- Holds the inner end of a drone's arm between two hub plates and passes its bending moment to both.
- The arm is a 35 mm carbon tube, midway between plates 44 mm apart.
- Measured from the clamp's middle, four M4 bolts pass through both plates at ±23 mm along the tube and ±22.5 mm across it.
- A 3 mm pin enters the tube from above, 120 mm from the hub's centre. Two clamps have their middle 106 mm from that centre and four have it at 134 mm; one part should serve all.
- The tube starts 76 mm from the hub's centre.
- Worst load: 170 N upwards at the rotor, 800 mm from the hub's centre.
- Rain, -10 to 40 °C.
- 1,800 a year.

At the nearer position the moment about the clamp's middle is 170 N x 0.694 m = 118 N m, so the grip should be long: 56 mm. The section stays the same along the tube, a 40 mm ring between two 44 mm posts, so 6061 is extruded and cut to length. At 1,800 a year that saves most of the milling.

The bore is finished to 35.1 mm. A 1.5 mm slit through one side lets two of the four plate bolts close the ring on the tube, so it needs no screws of its own. Between the bolts the sides are milled back to a 41 mm waist, which leaves a post 10 mm long at each bolt.

The pin hole is 14 mm off the middle. That suits 106 + 14 = 120 mm one way round and 134 - 14 = 120 mm the other, so the clamp is simply turned end for end.

CAD program (CadQuery, mm):

```python
"""Root clamp. Grips an arm's root, which lies along Z, and hands its moment to both plates; two of the four hub bolts draw its slit shut."""

import cadquery as cq

TUBE_SEAT = 35.1
CLEAR = {3: 3.4, 4: 4.5, 5: 5.5}  # clearance holes
PIN_D = 3
PIN_L = 6
PLATE_GAP = 44
ROOT_SIDE, ROOT_SLANT = 134, 162  # the plates' edge at the side arms and at the other four
CLAMP_T, CLAMP_W, CLAMP_PITCH = 10, 55, 46
CLAMP_L = CLAMP_T + CLAMP_PITCH
CLAMP_RING, CLAMP_POST, CLAMP_WEB, CLAMP_WAIST, CLAMP_BLEND = 40, 9, 24, 41, 6.5
CLAMP_BOLT_Y = 22.5
CLAMP_SLIT = 1.5
CLAMP_PIN = (ROOT_SLANT - ROOT_SIDE) / 2  # off the clamp's middle: outboard on the side arms, inboard on the other four
LEAD_IN = 0.5


def clamp_body(bore):
    """The extruded section: a ring between two posts."""
    posts = (
        cq.Workplane("XY")
        .rarray(CLAMP_W - CLAMP_POST, 1, 2, 1)
        .rect(CLAMP_POST, PLATE_GAP)
        .extrude(CLAMP_L / 2, both=True)
    )
    return (
        cq.Workplane("XY")
        .circle(CLAMP_RING / 2)
        .extrude(CLAMP_L / 2, both=True)
        .union(cq.Workplane("XY").box(CLAMP_W, CLAMP_WEB, CLAMP_L))
        .union(posts)
        .edges("|Z")
        .filter(lambda e: abs(abs(e.Center().y) - CLAMP_WEB / 2) < 0.1)
        .fillet(1)
        .cut(cq.Workplane("XY").circle(bore / 2).extrude(CLAMP_L, both=True))
    )


clamp = (
    clamp_body(TUBE_SEAT)
    .edges("%CIRCLE")
    .filter(lambda e: abs(e.radius() - TUBE_SEAT / 2) < 0.01)
    .chamfer(LEAD_IN)
)

# the waist between the bolts
waist = (
    cq.Workplane("XZ")
    .rarray(CLAMP_WAIST + CLAMP_W, 1, 2, 1)
    .rect(CLAMP_W, CLAMP_PITCH - CLAMP_T)
    .extrude(PLATE_GAP, both=True)
    .edges("|Y")
    .fillet(CLAMP_BLEND)
)
slit = cq.Workplane("XY").box(CLAMP_W, CLAMP_SLIT, CLAMP_L, centered=(False, True, True))
bolts = (
    cq.Workplane("XZ")
    .rarray(2 * CLAMP_BOLT_Y, CLAMP_PITCH, 2, 2)
    .circle(CLEAR[4] / 2)
    .extrude(PLATE_GAP, both=True)
)
pin = (
    cq.Workplane("XZ", origin=(0, CLAMP_RING / 2, CLAMP_PIN))
    .circle(PIN_D / 2)
    .extrude(PIN_L)
)

result = clamp.cut(waist).cut(slit).cut(bolts).cut(pin)
```
